Carry a drone's tilting camera pod below four soft dampers. Datum: the tilt axis at the pod's middle; x across, to the right as seen from ahead, y back, z up, in millimetres.

- Pod: 34.6 wide, 27 high, reaching 17 ahead and 12 behind. It tilts 20° up and 90° down. Its pivot bosses, 8.2 across, end at x ±17.45. Leads with plugs already on leave the left one in a bundle under 3 mm.
- Pivots: 5.8 journals with 6.45 heads from x ±19.4 to ±23. The right one must not turn; it has a key 2.96 wide that reaches 4.1 back.
- Dampers: 2.4 necks at (±20.3, −1) and (±20.3, 10). Their undersides are at z 15.7.
- Body: opening 51.6 wide below z 13, 57 above. Ribs outside x ±26.2, with tops at z 13.1 (y 1.5) and front faces at y 9, may catch you after 1 mm of travel.

The unit weighs 12 g and pulls with 11 N in a drop. 30,000 a year.

Plugs won't pass through a pivot hole, so the pod has to enter from behind with its leads trailing. I slit the left foot right through, 3 mm wide, from the axis backward. The same width of key way in the right foot holds the keyed journal.

The part is PC-ABS, moulded along the line of sight. Side slides form the cheeks and bores, and a third forms the top.

The cheeks thin from 1.7 mm at the front to 1.5 mm at the back, and the fork is 50.4 mm wide, which leaves 0.6 mm a side in the opening. Round feet, 8.8 mm across, come in to x ±17.7, just clear of the pod's bosses. The bores step from 5.9 to 6.4 mm, which grips the heads.

A 32 × 10.5 mm window lightens the top between the dampers. The front lip is bevelled at 30° behind its edge, to make room for the pod when it looks up. An ear on each side, with its underside at z 14.1, lands on the body's rib after 1 mm and spares the dampers.

The part in CadQuery (millimetres):

```python
"""Camera fork."""

import cadquery as cq
from math import radians, tan

WALL = 1.0
DRAFT = 1.0
RIB_DRAFT = 0.6
TILT_Y = -54
FORK_HALF, FORK_TOP, FORK_Y, FORK_FRONT_R, FORK_LIP, CHEEK = 25.2, 15.7, (-7.6, 13), 160, 1.7, 1.7
LIP_LAND, LIP_BEVEL = 0.3, 30  # behind its front edge the lip slopes up, to clear the pod when it looks up
FOOT_X, FOOT_R, FOOT_BLEND_R, FOOT_CORNER, FOOT_RAKE = 17.7, 4.4, 2.5, 5, 20
TRUNNION_SEAT_D = 6.45
TRUNNION_X = (14.6, 17.45, 19.4, 23)
CABLE_SLOT = 3
FORK_LAND_D = 5.9
FORK_WINDOW, FORK_WINDOW_Y = (32, 10.5), 4  # lightens the fork's top between the dampers
EAR_X = 27.8
EAR_Y = (0, 8)
EAR_THICK = 1.6
FORK_DAMPERS = [(s * 20.3, y) for y in (-55, -44) for s in (-1, 1)]
DAMPER_NECK_D = 2.4
DAMPER_LEAD_IN = 0.3


def brick(x0, x1, y0, y1, z0, z1):
    return cq.Workplane("XY").box(x1 - x0, y1 - y0, z1 - z0, centered=False).translate((x0, y0, z0))


def damper_hole():
    """A hole for a damper's neck, with a lead-in in the face z = 0."""
    r, lead = DAMPER_NECK_D / 2, DAMPER_LEAD_IN
    return (
        cq.Workplane("XZ")
        .polyline([(0, 0.2), (r + lead + 0.2, 0.2), (r, -lead), (r, -2 * WALL), (0, -2 * WALL)])
        .close()
        .revolve(360, (0, 0), (0, 1))
    )


def fork_front(back):
    """All that lies behind the fork's curved front, set back."""
    return cq.Workplane("XY", origin=(0, FORK_Y[0] + FORK_FRONT_R, -20)).circle(FORK_FRONT_R - back).extrude(50)


def throat(y, half, top):
    return cq.Wire.makePolygon(
        [cq.Vector(-half, y, -9), cq.Vector(half, y, -9), cq.Vector(half, y, top), cq.Vector(-half, y, top)],
        close=True,
    )


def make_fork():
    (front, back), inner, eye = FORK_Y, FORK_HALF - CHEEK, FOOT_R + 0.3
    lean = (back + 1 - front) * tan(radians(RIB_DRAFT))

    bevel_r = FORK_FRONT_R - LIP_LAND
    bevel = cq.Workplane(
        obj=cq.Solid.makeCone(
            bevel_r,
            bevel_r - FORK_LIP * tan(radians(90 - LIP_BEVEL)),
            FORK_LIP,
            cq.Vector(0, front + FORK_FRONT_R, FORK_TOP - FORK_LIP),
            cq.Vector(0, 0, 1),
        )
    ).intersect(
        cq.Workplane("XZ").center(0, FORK_TOP).rect(2 * FOOT_X, 2 * FORK_TOP).extrude(1 - front, taper=DRAFT)
    )
    lip = (
        brick(-inner - 0.2, inner + 0.2, front - 1, back, FOOT_R + 1, FORK_TOP - FORK_LIP)
        .edges("|Y")
        .edges(">Z")
        .fillet(2.5)
        .union(bevel)
    )

    # a round boss that sweeps out into its cheek
    feet = (
        cq.Workplane("XY")
        .moveTo(FOOT_X, 0)
        .lineTo(FOOT_X, FOOT_R)
        .lineTo(inner + 0.3 - FOOT_BLEND_R, FOOT_R)
        .tangentArcPoint((FOOT_BLEND_R, FOOT_BLEND_R))
        .lineTo(inner + 1, FOOT_R + FOOT_BLEND_R)
        .lineTo(inner + 1, 0)
        .close()
        .revolve(360, (0, 0), (1, 0))
        .mirror("YZ", union=True)
    )

    room = (
        cq.Workplane(
            obj=cq.Solid.makeLoft(
                [
                    throat(front - 1, inner, FORK_TOP - WALL - lean),
                    throat(back + 1, inner + lean, FORK_TOP - WALL),
                ],
                True,
            )
        )
        .cut(brick(-30, 30, front - 2, back, FOOT_R + 5, 20).cut(fork_front(1.3)).cut(lip))
        .cut(feet)
    )

    # the cheeks' outline
    fork = (
        cq.Workplane("YZ")
        .polyline(
            [
                (-eye, 0),
                (front, FOOT_R + 2),
                (front, FORK_TOP),
                (back, FORK_TOP),
                (back, FORK_TOP - 3),
                (eye, eye),
                (eye, 0),
            ]
        )
        .threePointArc((0, -eye), (-eye, 0))
        .close()
        .extrude(FORK_HALF, both=True)
        .edges("|Y")
        .edges(">Z")
        .fillet(0.8)
    )

    # the feet's round corners
    section = cq.Sketch().rect(2 * FORK_HALF + 0.3, 2 * FORK_TOP).vertices("<Y").fillet(FOOT_CORNER).reset()
    fork = fork.intersect(
        cq.Workplane("XZ")
        .transformed(rotate=(-FOOT_RAKE, 0, 0))
        .center(0, FORK_TOP - FOOT_R - 0.15)
        .placeSketch(section)
        .extrude(2 * back, both=True)
    )
    fork = fork.intersect(fork_front(0)).cut(room)

    seats = (
        cq.Workplane("YZ", origin=(TRUNNION_X[2], 0, 0))
        .circle((TRUNNION_SEAT_D - 0.05) / 2)
        .extrude(30 - TRUNNION_X[2])
        .mirror("YZ", union=True)
    )
    fork = fork.cut(cq.Workplane("YZ").circle(FORK_LAND_D / 2).extrude(30, both=True)).cut(seats)

    # the left foot is slit right through for the leads; the right has the key way for the keyed journal
    for x0, x1 in ((-30, 1 - FOOT_X), (TRUNNION_X[2], 30)):
        fork = fork.cut(brick(x0, x1, 0, 9, -CABLE_SLOT / 2, CABLE_SLOT / 2))

    ears = (
        cq.Workplane("YZ", origin=(inner + 0.5, 0, 0))
        .center(sum(EAR_Y) / 2, FORK_TOP - (EAR_THICK + 0.3) / 2)
        .rect(EAR_Y[1] - EAR_Y[0], EAR_THICK - 0.3)
        .extrude(EAR_X - inner - 0.5, taper=RIB_DRAFT)
        .mirror("YZ", union=True)
    )
    fork = fork.union(ears)

    for x, y in FORK_DAMPERS:
        fork = fork.cut(damper_hole().translate((x, y - TILT_Y, FORK_TOP)))

    window = (
        cq.Workplane("XY", origin=(0, FORK_WINDOW_Y, FORK_TOP))
        .rect(*FORK_WINDOW)
        .extrude(-2 * WALL)
        .edges("|Z")
        .fillet(3)
    )
    return fork.cut(window)


result = make_fork()
```
